A drone's claw swings between two upright plates that hang from a 16 mm arm tube. The far plate carries the drive; yours carries the free end of the pivot. Datum is on the tube's axis, straight above the pivot, which is 33 mm lower. The plate screws to two tube clamps with M3 screws: 11 mm inboard and 38 mm outboard of the datum, each 11.5 mm above and below the axis. The pivot runs in a flanged ball bearing, 9 mm outside and 4 mm wide, with a flange 10.3 mm across and 1 mm thick. It sees 25 N in flight, and about 170 N when the claw's tip is knocked sideways, which also pushes the claw outward against it. Weight counts, since this hangs halfway along an arm. Make 40 a year.

At worst 170 N arrives at the bearing, 11 MPa over the 9 × 1.7 mm of seat that its chamfer leaves, so 2 mm 6061 is ample and the work goes into taking metal out. The outline wraps the four screws and the bearing. Between the screws, four triangular windows leave a cross of 4 mm webs, which keeps the plate stiff in shear. A fifth window empties the lower outboard corner, where nothing is fastened.

The bearing's seat is the one accurate feature. The plate is laser-cut first and the seat then reamed to 8.99 mm, for a light press on the 9 mm ring, and masked during anodising so that the coat doesn't close it. The bearing goes in from the inner face, past a 0.3 mm chamfer. Its flange then lies against the plate, and a side knock on the claw presses it home instead of pushing it out.

The part in FreeCAD (millimetres):

```python
"""Idler plate, lying flat: the origin is the datum on the tube's axis, x points outboard and y up, and z = 0 is the inner face.

CLAW_CLAMPS and PIVOT_R are radii from the drone's centre.
"""

import FreeCAD as App
import Part
from FreeCAD import Vector

BRACKET_T = 2  # the plate's thickness
M3_HOLE = 3.2
WINDOW_R = 1.2  # inside corners of cut plates
EDGE = 0.3  # lead-in chamfer of the bearing's seat
CLAMP_PITCH = 23
CLAW_CLAMPS = (389, 438)
PIVOT_R, PIVOT_DROP = 400, 33
BRACKET_OUTLINE = ((-21, 21), (-20, -48), (41, -48), (46, 21))
BRACKET_CORNER = 2
CROSS_L, CROSS_H, CROSS_WEB = 36, 32, 4
IDLER_WINDOW = ((10, -42), (34, -42), (34, -23))
IDLER_SEAT = 8.99


def clamp_holes(places, origin=0):
    return [(x - origin, side * CLAMP_PITCH / 2) for x in places for side in (-1, 1)]


def window(corners, web, radius):
    """An opening of a lattice: the cell less half a web all round, with round corners."""
    points = [Vector(x, y, 0) for x, y in corners]
    cell = Part.Face(Part.makePolygon(points + points[:1]))
    if web:
        cell = cell.makeOffset2D(-web / 2, 2)
    prism = cell.extrude(Vector(0, 0, BRACKET_T))
    upright = [e for e in prism.Edges if e.BoundBox.ZLength > BRACKET_T / 2]
    return prism.makeFillet(radius, upright)


def bracket_blank():
    """Outline, clamp holes and lattice that both plates of a claw bracket share."""
    mid = sum(CLAW_CLAMPS) / 2 - PIVOT_R
    corners = [(mid + i * CROSS_L / 2, j * CROSS_H / 2) for i, j in ((-1, -1), (1, -1), (1, 1), (-1, 1))]
    cells = [window([a, b, (mid, 0)], CROSS_WEB, WINDOW_R) for a, b in zip(corners, corners[1:] + corners[:1])]
    blank = window(BRACKET_OUTLINE, 0, BRACKET_CORNER)
    holes = [Part.makeCylinder(M3_HOLE / 2, BRACKET_T, Vector(x, y, 0)) for x, y in clamp_holes(CLAW_CLAMPS, PIVOT_R)]
    return blank.cut(holes + cells)


plate = bracket_blank()
plate = plate.cut(window(IDLER_WINDOW, 0, WINDOW_R))

# seat of the F684 bearing, which comes from inside the bracket
pivot = Vector(0, -PIVOT_DROP, 0)
plate = plate.cut(Part.makeCylinder(IDLER_SEAT / 2, BRACKET_T, pivot))
plate = plate.cut(Part.makeCone(IDLER_SEAT / 2 + EDGE, IDLER_SEAT / 2, EDGE, pivot))

result = plate
Part.show(result)
```
